This bar pushes a wiper 220 mm across a solar panel. Lengths count from its front tip, heights from its underside.

- Pinion: module 1.5, 20 degrees, 12 face. It meets the bar's left edge at 54 (home) to 274 (full reach).
- Slide: 20.3 x 12.4 inside, 103 long. Its front lies at 40 at home and 260 at full reach.
- Wiper: a cradle 20.5 wide takes the first 30. Two 4 mm dowels, pressed into the bar, slip into it: at 6, 5 right of the bar's middle, and at 24, 5 left of it. Its M3 threads are on the other diagonal, at 6 left and 24 right.
- Below the bar, lugs 8 across stop it against the slide's front at home and its rear at full reach.
- Two switch rollers, at heights 1 to 5, touch the right edge. They must trip 2 before each stop, at 71.9 and 332.1, and be free between.
- Push: 80 N; twist at the wiper: 3.2 N m.
- Wet grit. 50 a year.

Wet grit and a dry slide point to acetal, which keeps its tooth pitch in water where nylon swells. The bar is milled from flat stock and its teeth are cut last.

The section is 20 x 12 mm. At 80 N the bar's tooth stress is 80/(12 x 1.5 x 0.485) = 9 MPa. Where teeth and switch rebate both cut in, the twist bends it to 3170/395 = 8 MPa.

The length adds up at full reach: 260 mm ahead of the slide, 103 mm in it, 8 mm for the rear lug and 14 mm beyond, or 385 mm. The lugs' M3 holes are at 36 and 367, tapped from below and blind.

A rebate 3 mm deep and 6.5 mm high runs along the right edge from 71.9 to 332.1. The rollers stand free in it, and its 30 degree ends press them 2 mm before each stop. The rest of that edge still guides the bar. The dowel holes are 8 mm deep; the two screws pass right through.

CAD program (CadQuery, mm):

```python
"""Rack."""

import math
import cadquery as cq

CLEAR_M3 = 3.4
CORE = {2: 1.6, 3: 2.5}  # tap drills
DRILL_POINT = 118
MODULE = 1.5
TEETH = 25
PRESSURE_ANGLE = 20
PITCH_R, TOOTH_PITCH, DEDENDUM = MODULE * TEETH / 2, math.pi * MODULE, 1.25 * MODULE
RACK_L = 385
RACK_W = 20
RACK_T = 12
RACK_TIP_Y = -125
RACK_BACK = RACK_W - MODULE
RACK_X = RACK_BACK - RACK_W / 2
RACK_LEAD = 1  # chamfer at its corners
GAPS_AHEAD, GAPS_BEHIND = 38, 34  # counted from the pinion
STROKE_OUT, STROKE_HOME = 55, 165  # from the place drawn, with the pinion at 219: to full reach, and back to home
LUG_D = 8
LUG_TAP_DEPTH, LUG_DRILL_DEPTH = 7, 9
REBATE_W, REBATE_H, RAMP_ANGLE, RAMP_R, RAMP_OVERRUN = 3, 6.5, 30, 4, 2  # cam for the limit switches
BOX_Y = 73
MOTOR_AT = (-PITCH_R, 21)
CHANNEL_FRONT = 7
CHANNEL_REAR = 110
ROLLER_AHEAD = 6.9
HOME_SWITCH_Y = 30
END_SWITCH_Y = 88
BOX_ON_RACK = BOX_Y - RACK_TIP_Y
RACK_GAPS = [BOX_ON_RACK + MOTOR_AT[1] + k * TOOTH_PITCH for k in range(-GAPS_AHEAD, GAPS_BEHIND + 1)]
LUGS = [(RACK_X, BOX_ON_RACK + CHANNEL_FRONT - STROKE_HOME - LUG_D / 2), (RACK_X, BOX_ON_RACK + CHANNEL_REAR + STROKE_OUT + LUG_D / 2)]
REBATE_FROM = BOX_ON_RACK + HOME_SWITCH_Y + ROLLER_AHEAD - STROKE_HOME + RAMP_OVERRUN
REBATE_TO = BOX_ON_RACK + END_SWITCH_Y - ROLLER_AHEAD + STROKE_OUT - RAMP_OVERRUN
RAMP_L = REBATE_W / math.tan(math.radians(RAMP_ANGLE))
STRIP_Y = -95
SOCKET_DEPTH = STRIP_Y - RACK_TIP_Y
JOINT_HOLE_X, JOINT_HOLE_YS = 5, (-6, -24)  # screws on one diagonal, dowels on the other
JOINT_DOWEL_D = 4
JOINT_DOWEL_SEAT = 8
JOINT_SCREWS = [(RACK_X + side * JOINT_HOLE_X, y) for side, y in zip((1, -1), JOINT_HOLE_YS)]
JOINT_DOWELS = [(RACK_X + side * JOINT_HOLE_X, y) for side, y in zip((-1, 1), JOINT_HOLE_YS)]
RACK_HOLES, RACK_DOWELS = ([(x, y + SOCKET_DEPTH) for x, y in places] for places in (JOINT_SCREWS, JOINT_DOWELS))


def point_length(d):
    return d / 2 / math.tan(math.radians(DRILL_POINT / 2))


def blind_hole(d, depth, thread=0, thread_depth=0):
    """A drilled hole up from z = 0, tapped if a thread is given."""
    mouth = [(thread / 2, 0), (thread / 2, thread_depth), (d / 2, thread_depth)] if thread else [(d / 2, 0)]
    return (
        cq.Workplane("XZ")
        .polyline([(0, 0), *mouth, (d / 2, depth), (0, depth + point_length(d))])
        .close()
        .revolve(360, (0, 0), (0, 1))
        .val()
    )


LUG_HOLE = blind_hole(CORE[3], LUG_DRILL_DEPTH, 3, LUG_TAP_DEPTH)
JOINT_DOWEL_HOLE = blind_hole(JOINT_DOWEL_D, JOINT_DOWEL_SEAT)

slope = math.tan(math.radians(PRESSURE_ANGLE))
mouth, floor = TOOTH_PITCH / 4 + MODULE * slope, TOOTH_PITCH / 4 - DEDENDUM * slope
plan = [(RACK_LEAD - MODULE, 0), (-MODULE, RACK_LEAD)]
for y in RACK_GAPS:
    plan += [(-MODULE, y - mouth), (DEDENDUM, y - floor), (DEDENDUM, y + floor), (-MODULE, y + mouth)]
plan += [
    (-MODULE, RACK_L - RACK_LEAD),
    (RACK_LEAD - MODULE, RACK_L),
    (RACK_BACK - RACK_LEAD, RACK_L),
    (RACK_BACK, RACK_L - RACK_LEAD),
    (RACK_BACK, RACK_LEAD),
    (RACK_BACK - RACK_LEAD, 0),
]

rebate = (
    cq.Workplane("XY")
    .polyline([
        (RACK_BACK, REBATE_FROM),
        (RACK_BACK, REBATE_TO),
        (RACK_BACK - REBATE_W, REBATE_TO - RAMP_L),
        (RACK_BACK - REBATE_W, REBATE_FROM + RAMP_L),
    ])
    .close()
    .extrude(REBATE_H)
    .edges("|Z and <X")
    .fillet(RAMP_R)
)

rack = (
    cq.Workplane("XY")
    .polyline(plan)
    .close()
    .extrude(RACK_T)
    .cut(rebate)
    .pushPoints(RACK_HOLES)
    .circle(CLEAR_M3 / 2)
    .cutThruAll()
    .pushPoints(LUGS)
    .eachpoint(lambda loc: LUG_HOLE.moved(loc), combine="cut")
    .pushPoints(RACK_DOWELS)
    .eachpoint(lambda loc: JOINT_DOWEL_HOLE.moved(loc), combine="cut")
)

result = rack
```
